The supply cord of a rack power bar must be anchored where it enters the case. This is one half of the anchor; an identical half meets it on a plane through the cord's axis. Datum: cord axis at the wall's outer face; y outward along the cord, x across, z away from the meeting plane; mm.

- Cord: 10.9 across, soft PVC jacket.
- Wall: 1.2 steel with a 16.4 round hole on the axis. For this half there is one 3.2 hole at x -10, z 7.3, for a 2.9 x 9.5 tapping screw driven from inside.
- Pull on the cord: 156 N, shared by the halves. The terminals inside must feel none of it.
- The cord hangs and is bent sideways where it leaves.
- Room: x ±21, z up to 20, y up to 43.
- Indoors, beside 208 V wiring. 40,000 a year.

Identical halves need one mould, so each has a dowel at x 12 and a socket at x -12, and likewise a screw hole on one side and a pilot on the other. Turned over, a half fits its twin.

The grip is two ribs, about 2 thick, bored to 9.4. They squeeze the jacket by 14%, and the hollow between them lets it bulge, so the ribs bite. Whether that holds 156 N depends on the jacket and needs a test.

A half-round spigot, 3 long and 16 across, centres the pair in the wall. The 2 thick flange seats on the steel. The wall screw has about 8 mm of thread in a 9 deep pilot; 78 N over some 75 mm² is 1 MPa.

The tail ends 26 out in a bell mouth of radius 20, which spreads the cord's bend.

It is PA6 V0, injection moulded, parted where the halves meet, with one slide for the wall face and its pilot.

CAD program (OpenSCAD, mm):

```openscad
// Cord clamp half.

$fn = 96;
eps = 0.01;

DRAFT = 0.6;
CLAMP_FLANGE = [34, 14];
CLAMP_FLANGE_T = 2;
CLAMP_WALL = 1.8;
CLAMP_DRAFT = 1;
CLAMP_BLOCK = [28, 11];
CLAMP_BLOCK_L = 16;
CLAMP_TAIL_D = 16;
CLAMP_TAIL_L = 26;
SPIGOT_L = 3;
// two ribs squeeze the jacket by 14%
GRIP_D = 9.4;
GUIDE_D = 11.2;
// the cord bends over a bell mouth
MOUTH_L = 7;
MOUTH_R = 20;
MOUTH_FLARE = 1.2;
CLAMP_SCREW = [9.5, 11.5];
CLAMP_FLOOR = 3;
CLAMP_SINK_D = 6.2;
CLAMP_HOLE_D = 3.2;
CLAMP_PILOT_D = 2.3;
// each half is screwed to the wall from inside
WALL_SCREW = [-10, 7.3];
WALL_BOSS_D = 6;
WALL_PILOT_L = 9;
DOWEL_AT = [12, 3.5];
DOWEL_D = 1.8;
DOWEL_L = 2.5;
DOWEL_PLAY = 0.1;

w = CLAMP_BLOCK[0];
h = CLAMP_BLOCK[1];
wall = CLAMP_WALL;
screw_x = CLAMP_SCREW[0];
screw_y = CLAMP_SCREW[1];
dowel_x = DOWEL_AT[0];
dowel_y = DOWEL_AT[1];
wall_x = WALL_SCREW[0];
wall_z = WALL_SCREW[1];
pilot_r = CLAMP_PILOT_D * 1.35;

block_r = 3.5;   // upright corners of the block
block_edge = 1;  // rounding around its top
room_r = 0.8;

// A half's hollow, between its flange and its end wall.
module clamp_room() {
    length = CLAMP_BLOCK_L - wall - CLAMP_FLANGE_T;
    depth = h - wall;
    translate([0, CLAMP_FLANGE_T + length / 2, -eps])
        hull()
            for (x = [-1, 1], y = [-1, 1])
                translate([x * (w / 2 - wall - room_r), y * (length / 2 - room_r), 0])
                    cylinder(h = depth + eps, r1 = room_r, r2 = room_r - depth * tan(CLAMP_DRAFT));
}

module clamp_bore() {
    guide = GUIDE_D / 2;
    grip = GRIP_D / 2;
    bell = CLAMP_TAIL_L - MOUTH_L;

    // bell mouth arc, bulging towards the cord
    half_chord = norm([MOUTH_FLARE, MOUTH_L]) / 2;
    tilt = atan(MOUTH_FLARE / MOUTH_L);
    sweep = asin(half_chord / MOUTH_R);
    centre = [guide + MOUTH_FLARE / 2, bell + MOUTH_L / 2]
        + MOUTH_R * cos(sweep) * [cos(tilt), -sin(tilt)];
    steps = 16;
    mouth = [
        for (i = [0:steps])
            let (a = 180 - tilt + sweep * (1 - 2 * i / steps))
                centre + MOUTH_R * [cos(a), sin(a)]
    ];

    rotate([-90, 0, 0])
        rotate_extrude()
            polygon(concat(mouth, [
                [guide + MOUTH_FLARE, CLAMP_TAIL_L + eps],
                [0, CLAMP_TAIL_L + eps],
                [0, -SPIGOT_L - eps],
                [guide, -SPIGOT_L - eps],
                [guide, 0],
                [grip, 0],
                [grip, CLAMP_BLOCK_L],
                [guide, CLAMP_BLOCK_L]
            ]));
}

module clamp_wall_pilot() {
    translate([wall_x, -eps, wall_z])
        rotate([-90, 0, 0])
            cylinder(h = WALL_PILOT_L + eps, d1 = CLAMP_PILOT_D + 0.1, d2 = CLAMP_PILOT_D - 0.1);
}

// drafted corner post with a rounded top edge
module block_corner() {
    r = block_r - (h - block_edge) * tan(CLAMP_DRAFT) - block_edge / cos(CLAMP_DRAFT);
    steps = 24;
    rotate_extrude()
        polygon(concat(
            [[0, 0], [block_r, 0]],
            [
                for (i = [0:steps])
                    let (a = CLAMP_DRAFT + (90 - CLAMP_DRAFT) * i / steps)
                        [r + block_edge * cos(a), h - block_edge + block_edge * sin(a)]
            ],
            [[0, h]]
        ));
}

module block() {
    hull()
        for (x = [-1, 1], y = [-1, 1])
            translate([x * (w / 2 - block_r), y * (CLAMP_BLOCK_L - block_r), 0])
                block_corner();
}

module flange() {
    size = [CLAMP_FLANGE[0], 2 * CLAMP_FLANGE_T];
    inset = CLAMP_FLANGE[1] * tan(DRAFT);
    linear_extrude(height = CLAMP_FLANGE[1],
                   scale = [1 - 2 * inset / size[0], 1 - 2 * inset / size[1]])
        square(size, center = true);
}

// spigot and tail
module tail() {
    rotate([90, 0, 0])
        translate([0, 0, -CLAMP_TAIL_L])
            linear_extrude(height = CLAMP_TAIL_L + SPIGOT_L)
                intersection() {
                    circle(d = CLAMP_TAIL_D);
                    translate([-CLAMP_TAIL_D, 0])
                        square([2 * CLAMP_TAIL_D, CLAMP_TAIL_D]);
                }
}

// bosses hang from the ceiling of the room and narrow towards the parting plane
module bosses() {
    inset = (h - wall) * tan(DRAFT);
    screw_r = CLAMP_SINK_D / 2 + 0.9;
    pilot_end = pilot_r - inset;

    translate([screw_x, screw_y, 0])
        cylinder(h = h - wall + eps, r1 = screw_r - inset, r2 = screw_r);
    for (x = [-dowel_x, dowel_x])
        translate([x, dowel_y, 0])
            cylinder(h = h - wall + eps, r1 = DOWEL_D - inset, r2 = DOWEL_D);
    translate([-screw_x, screw_y, 0])
        linear_extrude(height = h - wall + eps, scale = pilot_r / pilot_end) {
            circle(r = pilot_end);
            translate([-pilot_end, 0])
                square(pilot_end);
        }
}

module wall_boss() {
    translate([0, screw_y, 0])
        rotate([90, 0, 0])
            linear_extrude(height = screw_y - eps) {
                translate([wall_x, wall_z])
                    circle(d = WALL_BOSS_D);
                translate([wall_x - WALL_BOSS_D / 2, wall_z])
                    square([WALL_BOSS_D, h - wall - wall_z + eps]);
            }
}

module screw_sink() {
    translate([screw_x, screw_y, CLAMP_FLOOR])
        cylinder(h = h - CLAMP_FLOOR + eps, r1 = CLAMP_SINK_D / 2 - 0.15, r2 = CLAMP_SINK_D / 2);
}

module screw_hole() {
    translate([screw_x, screw_y, -eps])
        cylinder(h = CLAMP_FLOOR + 2 * eps, d = CLAMP_HOLE_D);
}

module screw_pilot() {
    translate([-screw_x, screw_y, -eps])
        cylinder(h = h - wall + eps, d1 = CLAMP_PILOT_D + 0.1, d2 = CLAMP_PILOT_D - 0.1);
}

module dowel() {
    translate([dowel_x, dowel_y, -DOWEL_L])
        cylinder(h = DOWEL_L + eps, r1 = DOWEL_D / 2 - 0.2, r2 = DOWEL_D / 2);
}

module dowel_hole() {
    translate([-dowel_x, dowel_y, -eps])
        cylinder(h = DOWEL_L + 0.5 + eps, r = DOWEL_D / 2 + DOWEL_PLAY);
}

module half() {
    difference() {
        union() {
            difference() {
                union() {
                    block();
                    flange();
                }
                // behind
                translate([-w, -2 * CLAMP_BLOCK_L, -2 * h])
                    cube([2 * w, 2 * CLAMP_BLOCK_L, 4 * h]);
            }
            tail();
        }
        clamp_room();
    }
    bosses();
    wall_boss();
}

difference() {
    union() {
        half();
        dowel();
    }
    screw_sink();
    screw_hole();
    screw_pilot();
    dowel_hole();
    clamp_bore();
    clamp_wall_pilot();
}
```
